A small ring is needed at both ends of a 5 mm ground shaft, one part for both places. At the driven end it sits between a ball bearing and a belt pulley. The bearing's face lies 0.7 mm below the surface of its bracket, and the pulley, 14.8 mm across its teeth, must turn clear of that bracket. At the other end it sits between a thrust bearing and an M5 lock nut with a nylon insert, tightened to 1 N m over its running torque, whose thread runs out just past the bearing. In both places the bearing's inner ring measures 7.6 outside and the fixed outer ring 8.1 inside. The spacer may touch only the inner ring. Shaft length is short, so keep it under 2 mm. Speed is 900 rpm. Two per gripper, 1,000 a year.

The ring passes clamping force to the inner ring and must miss the outer one, so its outside diameter is 7.5 mm, just under the inner ring's 7.6. The bore is 5.03 mm, a close slip fit on the shaft.

A thickness of 1.5 mm suits both ends. It holds the pulley 0.8 mm clear of the bracket, and at the other end it covers the run-out of the lock nut's thread, so the nut closes on full thread.

The lock nut's 1 N m gives about 1 / (0.2 x 0.005) = 1 kN. Over the ring's smallest section, the 19 mm² left at the bore's lead-in, that is some 52 MPa, easy for stainless 303. I turn it from bar and grind the faces parallel, because a wedge here would tilt the inner ring. A 0.3 mm lead-in at one end of the bore helps it onto the shaft.

The model, in FreeCAD:

```python
"""Bearing spacer."""

import FreeCAD as App
import Part
from FreeCAD import Vector

LEAD_IN = 0.3
SPACER_D, SPACER_BORE, SPACER_T = 7.5, 5.03, 1.5
DOWN = Vector(0, 0, -1)
RIGHT = Vector(1, 0, 0)


def from_below(places, z=0):
    """Placements that look down, for holes in an underside."""
    return [App.Placement(Vector(x, y, z), App.Rotation(RIGHT, 180)) for x, y in places]


def hole(shape, place, d, depth, lead=0):
    """A hole down from the given placement, with a 45 degree lead-in."""
    bore = Part.makeCylinder(d / 2, depth, Vector(0, 0, 0), DOWN)
    shape = shape.cut(bore.transformed(place.toMatrix()))
    if lead:
        cone = Part.makeCone(d / 2 + lead, d / 2, lead, Vector(0, 0, 0), DOWN)
        shape = shape.cut(cone.transformed(place.toMatrix()))
    return shape


def reamed(shape, place, d, depth):
    """A reamed bore with a lead-in at the given placement."""
    return hole(shape, place, d, depth, LEAD_IN)


thickness = SPACER_T

spacer = Part.makeCylinder(SPACER_D / 2, thickness)
for place in from_below([(0, 0)]):
    spacer = reamed(spacer, place, SPACER_BORE, thickness)

result = spacer.removeSplitter()
Part.show(result)
```
